Some machine builders will run an extra hose down the outside of the arm to our vacuum gripper. Give them something on the gripper to tie it to.

The gripper's frame is a flat plate, 315 x 180 mm. From its centre, M6 threads come up at (−60, −79) and (−35, −79), on the long edge at y = −90. The hose may arrive anywhere from there to x = 110. Ties have to pass between your piece and the frame's edge, so leave 20 mm. Stay within 40 mm of that edge, and no more than 15 mm above the frame. A snagged hose can pull 100 N in any direction. We make 120 grippers a year.

One flat L does it: a foot on the frame and a bar beside it. It is laser cut from 9.53 mm 6061-T6, tumbled so that no edge cuts a hose, and powder coated. A bent rod would need welded feet.

The foot is 49 mm wide and has two 7 mm holes for the M6 screws. The bar is 12 mm wide and runs 22 mm outside the frame's edge, so a tie goes round it easily. It reaches to x = 121, 144 mm past the foot.

On a plain bar only a tie's grip holds a pull along it. If the bar ended at x = 115, a hose at x = 110 would sit 5 mm from the end, and its tie could slip off. So the bar runs on to x = 121, and its last 6 mm are widened outward to y = −129 as a stop. That is 39 mm from the frame's edge, within the 40 mm allowed. The stop's outer corners are rounded to 2 mm, but the inner one stays square, so that a tie bears on a flat face and doesn't ride up.

The worst pull is a slanting one on a tie against that stop, at x = 115, partly up or down and partly sideways, where 100 N gives 13.8 N m at the foot. The section there, 12 x 9.53 mm, has 182 mm³ against a pull up or down and 229 mm³ against one sideways, which alone would give 76 and 60 MPa. At the worst slant a corner of the section sees √(76² + 60²) = 97 MPa, just over a third of the 276 MPa that the alloy bears before it bends for good.

The model, in FreeCAD:

```python
"""Hose guide. A bar to tie an outside hose to. This cell's air runs inside the arm, so it stays bare."""

import FreeCAD as App
import Part
from FreeCAD import Vector

HOSE_GUIDE_SCREWS = [(-60, -79), (-35, -79)]
HOSE_GUIDE_T = 9.53


def upright_edges(shape):
    return [e for e in shape.Edges if e.BoundBox.ZLength > HOSE_GUIDE_T / 2]


points = [(-72, -124), (115, -124), (115, -129), (121, -129), (121, -112), (-23, -112), (-23, -69), (-72, -69)]
blank = Part.Face(Part.makePolygon([Vector(x, y, 0) for x, y in points + points[:1]]))
guide = blank.extrude(Vector(0, 0, HOSE_GUIDE_T))

guide = guide.makeFillet(4, [e for e in upright_edges(guide) if e.CenterOfMass.x < 0])
# the stop; its inner corner stays square, to hold a tie
guide = guide.makeFillet(2, [e for e in upright_edges(guide) if e.CenterOfMass.x > 120 or e.CenterOfMass.y < -125])

for x, y in HOSE_GUIDE_SCREWS:
    guide = guide.cut(Part.makeCylinder(3.5, HOSE_GUIDE_T, Vector(x, y, 0)))

result = guide
Part.show(result)
```
